This part closes the top of a sewer crawler's body and has to come off for service. Measure from the joint face, with x = 0 midway between the axles.

The body is 248 mm long, x -121 to 127. Its opening runs from x -112 to 113 and 23 mm to each side, with an O-ring groove centred 2.2 mm outside the edge. Beyond that is a flat land out to 33.5 mm each side, with 11 mm of metal under it along the sides. A circuit board 42 mm wide stands in the opening with parts up to 10 mm above the joint. Its leads rise to 20 mm, within 15 mm of the middle, between x -90 and 100.

Stay below the tops of the tyres, 33 mm above the joint. Outside there is up to 10 m of water, inside 0.5 bar of gas. The crawler needs weight for grip, so don't save it here. Sixty a year.

The leads need 20 mm of height only near the middle, so the lid can slope at its edges. It is milled from brass bar, 248 x 67 x 25 mm, with 13 mm chamfers all round the top. Brass adds the weight that's wanted and needs no coating.

The inside is cut in two steps, 46 mm wide to 18.5 high and 39 mm wide to 22.5 high. They follow the slope and leave about 2.5 mm of wall beneath it.

Gas at 0.5 bar over the sealed area lifts with about 580 N, or 145 N on each of four M4 screws. They stand 29 mm from the middle, outside the O-ring, so their holes need no seals. Their heads sit in counterbores that break through the slope.

The steps differ at front and back, so two dowel holes are spaced unevenly and the lid fits one way only.

CAD program (FreeCAD, mm):

```python
"""Lid."""

import FreeCAD as App
import Part
from FreeCAD import Vector

CLEAR = {2: 2.2, 2.5: 2.7, 3: 3.4, 4: 4.5, 5: 5.5, 6: 6.6}  # clearance holes
LEAD_SMALL = 0.3
DOWEL = 3
TAIL, NOSE = -121, 127
BODY_L, BODY_X = NOSE - TAIL, (NOSE + TAIL) / 2
LID_Y, LID_H, LID_SLOPE = 33.5, 25, 13
ROOM_BACK, ROOM_FRONT, ROOM_Y, ROOM_R = -112, 113, 23, 8.5  # opening under the lid
LID_SCREWS = [(BODY_X + dx, y) for dx in (-75, 75) for y in (-29, 29)]
LID_SEAT = 6.5
LID_COUNTERBORE = 7.5
LID_DOWELS, LID_DOWEL_DEPTH = [(-30, -30), (46, 30)], 4  # unevenly spaced, so that the lid fits one way only
LID_ROOMS = [(ROOM_Y, 1, 18.5), (19.5, 5, 22.5)]  # half width, step in at the back, height
UP, DOWN = Vector(0, 0, 1), Vector(0, 0, -1)


def drilled(d, depth, point, direction):
    return Part.makeCylinder(d / 2, depth, point, direction)


def coned(d, hole, point, direction):
    """A 90 degree countersink or lead-in of diameter d on a hole."""
    return Part.makeCone(d / 2, hole / 2, (d - hole) / 2, point, direction)


def bored(d, depth, point, direction, lead=LEAD_SMALL):
    hole = drilled(d, depth, point, direction)
    return hole.fuse(coned(d + 2 * lead, d, point, direction))


def slot_between(x0, x1, half_width, radius, height):
    block = Part.makeBox(x1 - x0, 2 * half_width, height, Vector(x0, -half_width, 0))
    corners = [e for e in block.Edges if e.BoundBox.ZLength > height / 2]
    return block.makeFillet(radius, corners)


def lid_room(half_width, step, height):
    return slot_between(ROOM_BACK + step, ROOM_FRONT, half_width, ROOM_R, height)


lid = Part.makeBox(BODY_L, 2 * LID_Y, LID_H, Vector(TAIL, -LID_Y, 0))
top_edges = [e for e in lid.Edges if e.CenterOfMass.z > LID_H - 0.01]
lid = lid.makeChamfer(LID_SLOPE, top_edges)

for half_width, step, height in LID_ROOMS:
    lid = lid.cut(lid_room(half_width, step, height)).removeSplitter()

for x, y in LID_SCREWS:
    top = Vector(x, y, LID_H)
    lid = lid.cut(drilled(LID_COUNTERBORE, LID_H - LID_SEAT, top, DOWN))
    lid = lid.cut(drilled(CLEAR[4], LID_H, top, DOWN))

for x, y in LID_DOWELS:
    lid = lid.cut(bored(DOWEL + 0.1, LID_DOWEL_DEPTH + 1, Vector(x, y, 0), UP))

result = lid.removeSplitter()
Part.show(result)
```
